This is the lower half of a drone's slide-in battery case; a lid closes it on a flat joint plane. Measure from the middle of the nose face on that plane. A protection board stands on edge across the case, 6 to 7 mm behind the nose, 26.6 mm wide and reaching 6.4 mm below the plane. It carries a blade socket, 9 × 4 mm, in the middle and a micro USB socket, 7.5 × 2.5 mm, 9.7 mm to one side, both centred on the plane and opening at the nose. A pouch cell, 28.4 wide and 62 long, starts 9.4 mm behind the nose and also lies 6.4 mm below the plane. The case slides nose first into a channel 31.8 mm wide whose floor is 7.7 mm below the plane, and its tail ends flush with the body, 74 mm back. A charging plug can push with 35 N, and the board must never touch the pouch. Yearly need: 50,000.

The pouch must be shielded from the board, and the board from the user's plug. I mould an ABS tray, 31.5 mm wide and 7.5 mm deep with 1.1 mm walls, which leaves 0.15 mm to each side of the channel. A chamfer under the nose, 2.5 × 1.2 mm, leads it in.

Behind the board stand two ribs at 5.5 mm from the middle and two stops on the side walls, from 12 mm outward. The charging socket's middle lies 2.3 mm inside one stop, and the board, 1 mm thick and 11.5 mm high, spans the 24 mm from stop to stop, so about 32 N of the 35 N goes to the near stop. The board bears on it about 0.9 mm from the thickened side wall; if only the upper 4 mm of the stop carries that, its root sees about 30 MPa, where ABS yields at about 40. At the near rib the board (FR4, 20 GPa) bends back by 0.14 mm at most. The rib (ABS, 2.3 GPa) is far softer: bent that much at 6.4 mm above the floor, it takes only about 3 N, and its foot, about 1.4 × 2 mm, sees 23 MPa. The pouch lies only 0.4 mm behind the rib, but the rib's tip moves just 0.2 mm. Two more ribs ahead of the board hold it when the blades pull out.

Both socket mouths are cut half into the rim, so the board drops straight in. Three tabs rise 1.2 mm above the rim, one at each side of the nose and one at the tail, and locate the lid for welding.

CAD program (build123d, mm):

```python
"""Battery tray. The middle of the nose face on the joint plane is at (0, -19, 42.3); the tail lies toward +y, the lid toward +z."""

import math
from build123d import *

WALL = 1.2
RIB = 1.0
DRAFT = 1
PIN_DRAFT = 0.6
PLAY = 0.1
BELLY = 60.3
BAY_Y = 46.9
PACK_HALF, PACK_FRONT = 15.75, -19
PACK_Z = (34.8, 42.3, 48.8)  # floor, weld, top
PACK_NOSE = (2.5, 1.2)
PACK_WALL, PACK_EDGE, USB_X = 1.1, 1.7, 9.7
PACK_TAIL = [(PACK_HALF, 54.4, 1.6), (0, 56.1, 120)]
CELL_Y = -9.6
PACK_BOARD_Y, PACK_RIB_X, PACK_STOP_X, TAIL_TAB = (-13, -12), 5.5, 12, 54.1
LATCH_HALF = 5.3
LATCH_SLIT = 0.7
LATCH_Y = (47.45, 54.85)
USB = (6.9, 1.9)  # micro USB B mouth


def outline(corners, inset=0.0):
    """A closed wire through corners (x, y, radius), moved inward by inset."""
    points = [Vector(c[0], c[1]) for c in corners]
    way = math.copysign(1, sum(a.cross(b).Z for a, b in zip(points, points[1:] + points[:1])))
    turns = []
    for k, corner in enumerate(corners):
        a, b = (points[k] - points[k - 1]).normalized(), (points[(k + 1) % len(points)] - points[k]).normalized()
        turn = math.atan2(a.cross(b).Z, a.dot(b))
        at = points[k] + Vector(-a.Y - b.Y, a.X + b.X) * (way * inset / (1 + a.dot(b)))
        radius = max(corner[2] - inset * math.copysign(1, turn * way), 0.2) if len(corner) > 2 and corner[2] else 0
        reach = radius * math.tan(abs(turn) / 2)
        turns.append((at - a * reach, a, at + b * reach, radius))
    edges = []
    for (start, heading, end, radius), following in zip(turns, turns[1:] + turns[:1]):
        if radius:
            edges.append(Edge.make_tangent_arc(start, heading, end))
        edges.append(Edge.make_line(end, following[0]))
    return Wire(edges)


def whole(half):
    """A symmetric outline from its half at x >= 0."""
    return [*half, *((-c[0], *c[1:]) for c in reversed(half) if c[0])]


def rect(x0, x1, y0, y1, r=0):
    return [(x0, y0, r), (x1, y0, r), (x1, y1, r), (x0, y1, r)]


def centred(x, y, w, h, r=0):
    return rect(x - w / 2, x + w / 2, y - h / 2, y + h / 2, r)


def slope(angle):
    return math.tan(math.radians(angle))


def prism(corners, z0, z1, draft=DRAFT, inset=0.0, edge=0.0, on=Plane.XY):
    """An outline drawn out from z0, where it has its size, to z1, with draft; edge rounds the rim at z1."""
    ends = [Pos(0, 0, z0) * outline(corners, inset), Pos(0, 0, z1) * outline(corners, inset + abs(z1 - z0) * slope(draft))]
    solid = Solid.make_loft(ends, ruled=True) if draft else Solid.extrude(Face(ends[0]), (0, 0, z1 - z0))
    if edge > 0:
        solid = solid.fillet(edge, [e for e in solid.edges() if all(abs(v.Z - z1) < 1e-4 for v in e.vertices())])
    return solid if on is Plane.XY else on.location * solid


def across(corners, x0=-100, x1=100, inset=0.0):
    """A side outline (y, z) drawn out along x."""
    return prism(corners, x0, x1, 0, inset, on=Plane.YZ)


def rib(x, y, angle, length, tip, root, t=RIB):
    """A rib that runs from x, y at an angle, t thick at its tip."""
    return Pos(x, y) * Rot(0, 0, angle) * prism(rect(0, length, -t / 2, t / 2), tip, root, -PIN_DRAFT)


def lead_in(y, z, long, high, inset=0.0):
    """The wedge that a chamfer takes off an edge along x; long and high run from the edge into the piece."""
    return across([(y - long, z + 2 * high), (y + 2 * long, z - high), (y - long, z - high)], inset=-inset)


def pair(*solids):
    """Each feature and its twin on the other side."""
    return [twin for solid in solids for twin in (solid, solid.mirror(Plane.YZ))]


def pack_plan(front):
    return whole([(PACK_HALF, front, 2.2), *PACK_TAIL])


def pack_body(way, inset):
    """The lid (1) with a tower to each side of the latch, or the tray (-1); with inset, the room in it."""
    floor, weld, top = PACK_Z
    face, (long, high) = top if way > 0 else floor, PACK_NOSE
    case = prism(pack_plan(PACK_FRONT), weld - way * inset, face - way * inset, inset=inset, edge=PACK_EDGE - inset) - lead_in(PACK_FRONT, face, long, -way * high, inset)
    if way < 0:
        return case
    tower = prism(pack_plan(BAY_Y + 0.2), weld + 1, BELLY - inset, 1.5, 1.15 * inset + 0.1, edge=0.5 * (not inset))
    return case + (tower - prism(centred(0, LATCH_Y[0], 2 * (LATCH_HALF + LATCH_SLIT), 30), top - inset, BELLY + 1, -PIN_DRAFT, -inset - 0.2) if inset else tower)


def pack_ports():
    """Mouths of the blade socket and of the micro USB socket, on the weld line."""
    weld = PACK_Z[1]
    return [prism(centred(x, PACK_FRONT, w, 4), weld - h / 2, weld + h / 2, 0) for x, w, h in ((0, 9.4, 4.4), (USB_X, USB[0] + 0.9, USB[1] + 1))]


def board_ribs(way):
    """Ahead of the protection board, in lid (1) or tray (-1): they hold it as the contact blades pull out."""
    tip, root = PACK_Z[1] + way * 2.4, PACK_Z[1 + way] - way * PACK_WALL / 2
    return pair(rib(PACK_RIB_X, PACK_BOARD_Y[0] - 1.5 * PLAY, -90, 2.8, tip, root))


inner = PACK_HALF - PACK_WALL
with BuildPart() as part:
    add(pack_body(-1, 0))
    add([pack_body(-1, PACK_WALL), *pack_ports()], mode=Mode.SUBTRACT)
    add(pair(*(prism(rect(inner - 1.1, inner + more, -16, CELL_Y - 0.5), PACK_Z[1] + high, PACK_Z[0] + 0.9, -PIN_DRAFT) for more, high in ((-PLAY, 1.2), (0.4, 0)))))
    add([prism(rect(-4, 4, TAIL_TAB - 1.1, TAIL_TAB + more), PACK_Z[1] + high, PACK_Z[0] + 0.9, -PIN_DRAFT) for more, high in ((0, 1.2), (0.7, 0))])
    # ribs behind the protection board take the push of the contact blades
    add([*pair(rib(PACK_RIB_X, PACK_BOARD_Y[1] + 1.5 * PLAY, 90, 1.8, PACK_Z[1] + 2, PACK_Z[0] + 0.5, 1.2)), *board_ribs(-1)])
    # stops on the side walls, behind the board's ends, take the push of the charging plug
    add(pair(rib(PACK_STOP_X, PACK_BOARD_Y[1] + 1.5 * PLAY + WALL / 2, 0, inner - 2 * PLAY - PACK_STOP_X, PACK_Z[1] + 1.2, PACK_Z[0] + 0.5, WALL)))

result = part.part
```
